Between a coil spring and a rocking pawl we need a small sliding piece that holds the pawl in its settings. Positions are from the pawl's pivot, along the slide's axis.

The slide runs in a drilled 8 mm pocket, open at 22 mm. The spring rests on the pocket's floor, 52.3 mm out. It is 7 mm across, 21 mm long when free, and gives 1.2 N/mm.

With the pawl set, its flank crosses the axis at 17.4 mm, at 64 degrees to it. To change over, the flank pushes the piece back by up to 3 mm, and two small crests with a shallow notch between them pass the nose.

We want 7 to 8 N on the set pawl and no more than 12 N at the crests. Grease is rare and grit is common. 30,000 a year.

The force fixes the length. For 7.7 N the spring must be squeezed 6.4 mm, to 14.6 mm. A ball nose of 2.5 mm radius touches the flank with its tip 17.7 mm from the pivot, which leaves 20 mm for the plunger. Pushed back 3 mm, it gives 11.3 N.

The ball runs into a cone at 35 degrees to the axis. The set flank, at 64 degrees, therefore touches the ball and never the cone's edge.

The body is 7.7 mm across, with 0.3 mm of play in the pocket for grit and for movement in hardening. When set, 15.7 mm of it is guided, about twice its diameter, which resists tilting under the slanted push.

With no undercut, it can be headed from wire in one blow. The steel is 16MnCr5, case hardened to 58 HRC because the nose rubs at every click. A 0.4 mm chamfer eases the back edge.

The model, in CadQuery:

```python
"""Detent plunger. From its nose: a ball tip, a cone and a long guide."""

from math import cos, radians, sin, tan
import cadquery as cq

PLUNGER_D, PLUNGER_L, NOSE_R, NOSE_ANGLE, PLUNGER_EDGE = 7.7, 20, 2.5, 35, 0.4

a = radians(NOSE_ANGLE)
cone = (NOSE_R * cos(a), NOSE_R * (1 - sin(a)))
guide = cone[1] + (PLUNGER_D / 2 - cone[0]) / tan(a)
half = radians(90 - NOSE_ANGLE) / 2  # half the sweep of the ball tip's arc

plunger = (
    cq.Workplane("XZ")
    .moveTo(0, 0)
    .threePointArc((NOSE_R * sin(half), NOSE_R * (1 - cos(half))), cone)
    .lineTo(PLUNGER_D / 2, guide)
    .lineTo(PLUNGER_D / 2, PLUNGER_L)
    .lineTo(0, PLUNGER_L)
    .close()
    .revolve(360, (0, 0), (0, 1))
    .faces(">Z")
    .edges()
    .chamfer(PLUNGER_EDGE)
)

result = plunger
```
